Seventy of these sheets make the 35 mm stator core of a ten-pole servo motor; that is 350,000 a year.
- Outside: shrunk into an aluminium bore of 74 JS7, and still held at 80 °C with retaining compound.
- Inside: a rotor 41.1 across, running gap 0.45.
- Twelve coils, one on each tooth, centred at 15° and every 30° from there. Each has 24 turns of wire 1.13 over the enamel, laid by a needle that enters from the bore.
- A liner 0.25 thick covers each slot's wall, folded round its corners.
- Insulating saddles 5.1 wide lie on the teeth at both ends.
- The bonding fixture has four pins for 2 mm holes, on a 69 circle at 45°, 135°, 225° and 315°.
- 3,000 rpm, so 250 Hz in the iron; 2 Nm peak.

Each sheet is stamped from 0.5 mm M400-50A in a progressive die. The strip carries self-bonding varnish, so the stack needs no rivets or welds.

The outside is 74.08 ±0.045 mm, which is 0.02 to 0.14 mm tight in the housing. The bore is 42 mm. The teeth are 5.2 mm wide with parallel flanks, so that the wire lies in straight layers and the saddles fit on them. A tooth's flux splits in two behind it and needs 2.6 mm of yoke. Behind the middle of a slot there is 2.8 mm.

The slot opening is 2.8 mm, for the needle. Shoes about 0.9 mm deep at their tips keep the coils in. The slot's inner corners have a radius of 0.8 mm, which the folded liner can follow. The four fixture holes lie at the roots of teeth, where the yoke is deepest.

The part in build123d (millimetres):

```python
"""Stator lamination."""

import math
from build123d import *

MAIN_BORE = 74
SLOTS = 12
LAMINATION_T = 0.5
STATOR_D, STATOR_BORE = MAIN_BORE + 0.08, 42
TOOTH_W, SHOE_X, ROOT_X, SLOT_TIP, SLOT_R, PUNCH_R = 5.2, 22.5, 33.1, (21.9, 1.4), 0.8, 0.3
HALF_SLOT = 180 / SLOTS
STACKING_CIRCLE, STACKING_D = 69, 2  # for the pins of the bonding fixture


def turned(point, angle):
    c, s = math.cos(math.radians(angle)), math.sin(math.radians(angle))
    return point[0] * c - point[1] * s, point[0] * s + point[1] * c


def diagonals(circle):
    return [turned((circle / 2, 0), 45 + 90 * k) for k in range(4)]


def lean(height, angle=3):
    return height * math.tan(math.radians(angle))


def corners(sketch, points):
    return [v for v in sketch.vertices() if any(math.dist((v.X, v.Y), p) < 0.01 for p in points)]


def slot_wall(inset=0):
    """One side of a slot that lies along +x: the neck under the shoe, the root of the tooth, and the middle of the floor."""
    flank = TOOTH_W / 2 + inset
    return [turned((SHOE_X + lean(inset, SHOE_BEND / 2), -flank), HALF_SLOT), turned((ROOT_X - inset, -flank), HALF_SLOT), ((ROOT_X - inset) / math.cos(math.radians(HALF_SLOT)), 0)]


def both_sides(points):
    return [*points, *[(x, -y, *rest) for x, y, *rest in reversed(points) if y]]


SHOE_BEND = Vector(turned(SLOT_TIP, -HALF_SLOT)).sub((SHOE_X, -TOOTH_W / 2)).get_angle(Vector(-1, 0))  # between the tooth's flank and the back of its shoe
SLOT = both_sides([(STATOR_BORE / 2 - 2, SLOT_TIP[1]), (*SLOT_TIP, PUNCH_R), *[(*p, SLOT_R) for p in slot_wall()]])

with BuildSketch() as slot:
    Polygon(*[p[:2] for p in SLOT], align=None)
    for radius in (PUNCH_R, SLOT_R):
        fillet(corners(slot, [p[:2] for p in SLOT if p[2:] == (radius,)]), radius)
with BuildPart() as p:
    with BuildSketch():
        Circle(STATOR_D / 2)
        Circle(STATOR_BORE / 2, mode=Mode.SUBTRACT)
        with PolarLocations(0, SLOTS):
            add(slot.sketch, mode=Mode.SUBTRACT)
        with Locations(*diagonals(STACKING_CIRCLE)):
            Circle(STACKING_D / 2, mode=Mode.SUBTRACT)
    extrude(amount=LAMINATION_T)

result = p.part
```
